Lower shell of a drone's left front arm, with its leg. Datum: u outward, w tailward, z above floor; hinge pin at u 0, w 4.2.

- Upper shell's edge: z 50.6 to u 24, z 54.2 from u 30.5 to 86, w −6.4 to 7.8 beyond u 24; round the pin, 9.6 mm radius. Round the motor: 15 mm radius, 4.5 mm below the motor's face.
- Motor face: centre (118, 0.5, 50.9), leaning 6° tailward, 1.6° inward.
- Posts, 3.8 mm across, end at (17, 0.6, 46), (42, 0.6, 53.4), (94, 0.6, 48.6); 1.7 mm screws from below.
- Hinge barrel, 13 mm across, reaches z 37.7; the frame lies 0.2 mm lower.
- Rubber foot: 3.1 mm plug, top 48.4 mm below the motor's face.
- Lamp window facing outward, 15 × 25 mm, starting 11.4 mm below that face.
- Inside: wires and an upright 18 × 5 mm antenna.

One-leg landing: 4.5 N. 50,000 yearly.

The leg must be stiff, hollow and transparent to radio, so I mould it in PA6-GF30 with 1.2 mm walls. Carbon would screen the antenna.

The leg narrows from the 15 mm radius under the motor to half axes of 6 and 6.8 mm at the foot. Its hinge side is cut flat from 14 mm below the motor's face, which gives the antenna a plane to stick to. The window's edges open outward by 4°, so a slide can draw them.

Three tubes take the screws. Each has a 3.6 mm way for the head and a socket 0.8 mm deep that centres the upper shell's post. A 13.3 mm hole lets the hinge barrel through. The foot's plug goes into a 3.2 mm hole in the closed end.

The leading face has a sunken panel, 0.6 mm deep; the wall is thickened behind it so that it doesn't become a weak patch.

CAD program (CadQuery, mm):

```python
"""Front leg left."""

import math
import cadquery as cq

WALL, PIN_DRAFT, GAP = 1.2, 0.7, 0.2
INSIDE_R = 0.6  # where walls meet inside
PANEL_DEPTH, PANEL_BACKING = 0.6, 0.4
CLEAR_D = 2
POST_D = 3.8
TUBE_D, HEAD_BORE_D, HEAD_SEAT, SOCKET_DEPTH = 6, 3.6, 1.3, 0.8
LEAD_IN = 0.3
BARREL_D = 13.2
CUP_SEAM = -4.5
PIVOT_W = 4.2
ROOT_R, ROOT_Z, ROOT_FLOOR = 9.6, (37.7, 53.2), 2
FRONT_SEAT = cq.Plane(
    cq.Location((118, 0.5, 50.9))
    * cq.Location((0, 0, 0), (1, 0, 0), -6)
    * cq.Location((0, 0, 0), (0, 1, 0), -1.6)
)
FRONT_ROWS = [(1, 0, 0, 50.6, [(-4.4, 37.8), (-5, 52.7), (-0.3, 53.1), (12, 53.1), (12.9, 52.1), (12.3, 37.8)]),
              (12, 0, 0, 50.6, [(-6, 37.8), (-6.5, 52.7), (-0.3, 53.1), (8.5, 53.1), (9.4, 52.1), (8.8, 37.8)]),
              (24, 0.65, 0.9, 50.6, [(-6, 37.8), (-6.5, 52.7), (-0.3, 53.1), (6.9, 53.1), (7.8, 52.1), (7.2, 37.8)]),
              (30.5, 0.65, 0.9, 54.2, [(-5.9, 37.8), (-6.5, 56.7), (0.2, 62), (6.8, 63.7), (7.8, 56.7), (7.1, 37.8)]),
              (86, 0, -0.3, 54.2, [(-6, 37.8), (-6.5, 54.5), (0, 63), (6.6, 65), (7.8, 54.5), (7.2, 37.8)]),
              (106, 0, -0.3, None, [(-7.4, 36.2), (-10.4, 47.8), (-6, 54), (7.6, 53), (10.6, 45.7), (7, 36.2)]),
              (114, 0, 0, None, [(-9, 36), (-13.6, 48.2), (-11, 53.2), (12, 51), (13.7, 45.4), (8, 36)])]
ARM_PANEL = [(27.5, 45.8), (31.5, 41), (73.5, 41.4), (75.5, 47.4), (37, 50.4)]
FRONT_ARM_SCREWS = [(17, 0.6, 46), (42, 0.6, 53.4), (94, 0.6, 48.6)]
LEG_ROWS = [(-4, 0, 0, 15, 15), (-15, 0, 0.4, 12.8, 12), (-28, -0.4, 1.7, 10.2, 9.2), (-48.4, -1, 3.6, 6, 6.8)]  # height, centre and half axes
LEG_FLAT, LEG_CROTCH = -2.6, -14
WINDOW = [(-7.2, -11.4), (8, -11.4), (7.2, -29.4), (1.7, -36), (-4.6, -29.4)]
LEG_LAMP = (6, 0.8, -18.5)
GATE_RELIEF = (2.4, 0.4)
FOOT_PLUG = (1, 3.2, 2.6)


def tan(degrees):
    return math.tan(math.radians(degrees))


def box_plan(x0, x1, y0, y1):
    return [(x0, y0), (x1, y0), (x1, y1), (x0, y1)]


def inset(points, by):
    """A polygon with each side moved inward."""
    ring = [cq.Vector(*p) for p in points]
    sides = list(zip(ring, ring[1:] + ring[:1]))
    turn = math.copysign(1, sum(a.cross(b).z for a, b in sides))
    normals = [cq.Vector(0, 0, turn).cross(b - a).normalized() for a, b in sides]
    return [(p + (m + n) * (by / (1 + m.dot(n)))).toTuple()[:2] for p, m, n in zip(ring, normals[-1:] + normals, normals)]


def outline(points, blend=0):
    """A closed wire through the points, its corners blended over that length, or each over its own."""
    ring = [cq.Vector(p) for p in points]
    if not blend:
        return cq.Wire.makePolygon(ring, close=True)
    blends = blend if isinstance(blend, list) else [blend] * len(ring)

    def toward(k, m):
        side = ring[m] - ring[k]
        return ring[k] + side.normalized() * min(blends[k], 0.4 * side.Length)

    edges = []
    for k, corner in enumerate(ring):
        after = (k + 1) % len(ring)
        if blends[k]:
            edges.append(cq.Edge.makeBezier([toward(k, k - 1), corner, toward(k, after)]))
        edges.append(cq.Edge.makeLine(toward(k, after), toward(after, k)))
    return cq.Wire.assembleEdges(edges)


def lofted(sections, blend=0):
    return cq.Workplane(obj=cq.Solid.makeLoft([outline(s, blend) for s in sections], True))


def drafted(plan, z0, z1, draft=0, blend=0, on=cq.Plane.XY()):
    """A prism with that plan at z0, which leans in toward z1."""
    ends = ((plan, z0), (inset(plan, abs(z1 - z0) * tan(draft)), z1))
    return lofted([[on.toWorldCoords((*p, z)) for p in points] for points, z in ends], blend)


def peg(x, y, root, tip, d):
    """A round boss or core pin, d across at its tip."""
    length = tip - root
    return cq.Workplane(obj=cq.Solid.makeCone(d / 2 + length * tan(PIN_DRAFT), d / 2, length, cq.Vector(x, y, root)))


def hole(x, y, z0, z1, d):
    return cq.Workplane("XY", origin=(x, y, z0)).circle(d / 2).extrude(z1 - z0)


def turned(profile):
    """The solid of revolution of a profile (r, z) about the pivot."""
    return cq.Workplane("XZ", origin=(0, PIVOT_W, 0)).polyline(profile).close().revolve(360, (0, 0), (0, 1))


def mouth(z, way, d, by=LEAD_IN):
    """The lead-in of a hole that runs that way from z."""
    return turned([(0, z), (d / 2 + by, z), (d / 2 - 0.1, z + way * (by + 0.1)), (0, z + way * (by + 0.1))])


def cove(points, across, up, r=INSIDE_R):
    """The radius in an inside corner that runs through these points; the two walls leave it in those directions."""
    a, b, sections = cq.Vector(across) * (r + 0.2), cq.Vector(up) * (r + 0.2), []
    for point in points:
        corner = cq.Vector(point) - (a + b) * 0.05
        ring = [corner + b, corner + b - a * 0.5, corner - (a + b) * 0.5, corner + a - b * 0.5, corner + a]
        edges = [cq.Edge.makeBezier([corner + a, corner, corner + b])]
        edges += [cq.Edge.makeLine(p, q) for p, q in zip(ring, ring[1:])]
        sections.append(cq.Wire.assembleEdges(edges))
    return cq.Workplane(obj=cq.Solid.makeLoft(sections, True))


def screw_tube(x, y, floor, joint):
    """The tube up which a screw's head goes, with a socket for the post on the other shell."""
    return peg(x, y, floor, joint + SOCKET_DEPTH, TUBE_D)


def screw_way(x, y, floor, joint):
    return (
        peg(x, y, floor, joint - HEAD_SEAT, HEAD_BORE_D)
        .union(hole(x, y, joint - HEAD_SEAT, joint, CLEAR_D))
        .union(hole(x, y, joint, joint + SOCKET_DEPTH, POST_D + GAP))
    )


def arm_loft(rows, wall=0):
    """The room inside has a radius in all its corners but the two along the seam."""
    inside = [INSIDE_R, 0, *[INSIDE_R] * (len(rows[0][-1]) - 4), 0, INSIDE_R]
    sections = [[(u + skew * w + shift * wall / WALL, w, z) for w, z in inset(corners, wall)] for u, skew, shift, _, corners in rows]
    return lofted(sections, {0: 0.6, WALL: inside}.get(wall, 0))


def under_seam(rows, seat, reach=45):
    """All that lies under the seam between an arm's two shells; round the motor the seam is square to its axis."""
    cup, axis = seat.origin + seat.zDir * CUP_SEAM, seat.zDir

    def on_cup(u, w):
        return cup.z - ((u - cup.x) * axis.x + (w - cup.y) * axis.y) / axis.z

    stations = [(-40, 0, rows[0][3]), *[(u, skew, z) for u, skew, _, z, _ in rows[2:-1]], (170, 0, None)]
    return lofted([
        [(u + skew * w, w, h or z or on_cup(u, w)) for w, h in ((-reach, -40), (reach, -40), (reach, 0), (-reach, 0))]
        for u, skew, z in stations
    ])


def leg_body(wall=0):
    on = FRONT_SEAT
    flat, floor = LEG_FLAT + wall, LEG_ROWS[-1][0] + wall
    heights = [row[0] for row in LEG_ROWS[:-1]] + [floor]
    sections = [
        cq.Wire.makeEllipse(a - wall * 1.03, b - wall * 1.03, on.toWorldCoords((u, w, z)), on.zDir, on.xDir)
        for z, (_, u, w, a, b) in zip(heights, LEG_ROWS)
    ]
    leg = cq.Workplane(obj=cq.Solid.makeLoft(sections)).cut(
        drafted(box_plan(-20, flat, -20, 20), -60, LEG_CROTCH + wall, on=on)
    )

    def round_flat_or_floor(edge):
        p = on.toLocalCoords(edge.positionAt(0.5))
        return p.z < LEG_CROTCH and (abs(p.x - flat) < 0.01 or abs(p.z - floor) < 0.01)

    if wall:
        leg = leg.edges().filter(round_flat_or_floor).fillet(INSIDE_R)
    return leg


def front_arm_body(wall=0):
    low, high = ROOT_Z[0] + ROOT_FLOOR * wall / WALL, ROOT_Z[1] - wall
    r = ROOT_R - wall
    body = arm_loft(FRONT_ROWS, wall)
    if wall:
        body = body.cut(drafted(box_plan(-5, 11, -20, 20), 30, low))
    return (
        body
        .union(turned([(0, low), (r - 0.25, low), (r, high - 0.5), (r - 0.4, high), (0, high)]))
        .union(leg_body(wall))
    )


# sketches on the leg's side read (y, z), and their height is x
LEG_SIDE = cq.Plane(FRONT_SEAT.origin, FRONT_SEAT.yDir, FRONT_SEAT.xDir)


def window_prism(reach=30):
    return drafted(inset(WINDOW, 0.7), 4, reach, -4, 0.6, LEG_SIDE)


def gate_relief(reach=30):
    """A nick in the top of the window's opening clears the scar of the window's gate."""
    (wide, high), w, top = GATE_RELIEF, LEG_LAMP[1], WINDOW[0][1]
    return drafted(inset(box_plan(w - wide / 2, w + wide / 2, top - 3, top + high), 0.7), 4, reach, -4, 0, LEG_SIDE)


def arm_panel(reach=30):
    """The sunken panel in a front arm's leading face."""
    (low, _), (high, z) = FRONT_ROWS[3][4][:2]
    face = cq.Plane((0, high - 0.03, z - 1), (1, 0, 0), (0, -1, (high - low) / (z - ROOT_Z[0])))
    return drafted([(u, h - z + 1) for u, h in ARM_PANEL], -PANEL_DEPTH, reach, -1, 0.8, face)


def make_front_leg_left():
    leg = front_arm_body().cut(front_arm_body(WALL))

    ends, thick, floor = (26, 77), WALL / 2 + PANEL_BACKING, FRONT_ROWS[3][4][0][1] + WALL
    leg = leg.union(lofted([[(u, w, z) for u, w in box_plan(*ends, outer, outer + thick)] for z, outer in ((38.4, -5.35), (51.4, -5.8))]))
    leg = leg.union(cove([(u, thick - 5.37, floor) for u in ends], (0, 1, 0), (0, 0, 1)))

    for u, w, joint in FRONT_ARM_SCREWS:
        leg = leg.union(screw_tube(u, w, 30, joint).intersect(arm_loft(FRONT_ROWS, WALL / 2)))
    leg = leg.intersect(under_seam(FRONT_ROWS, FRONT_SEAT))
    for u, w, joint in FRONT_ARM_SCREWS:
        leg = leg.cut(screw_way(u, w, 30, joint))

    foot_plug = (
        cq.Workplane(FRONT_SEAT)
        .workplane(offset=LEG_ROWS[-1][0] - 1)
        .center(FOOT_PLUG[0], LEG_ROWS[-1][2])
        .circle(FOOT_PLUG[1] / 2)
        .extrude(3)
    )
    return (
        leg
        .cut(hole(0, PIVOT_W, 30, 45, BARREL_D + 0.1))
        .cut(mouth(ROOT_Z[0] + ROOT_FLOOR, -1, BARREL_D + 0.1))
        .cut(window_prism())
        .cut(gate_relief())
        .cut(arm_panel())
        .cut(foot_plug)
    )


result = make_front_leg_left()
```
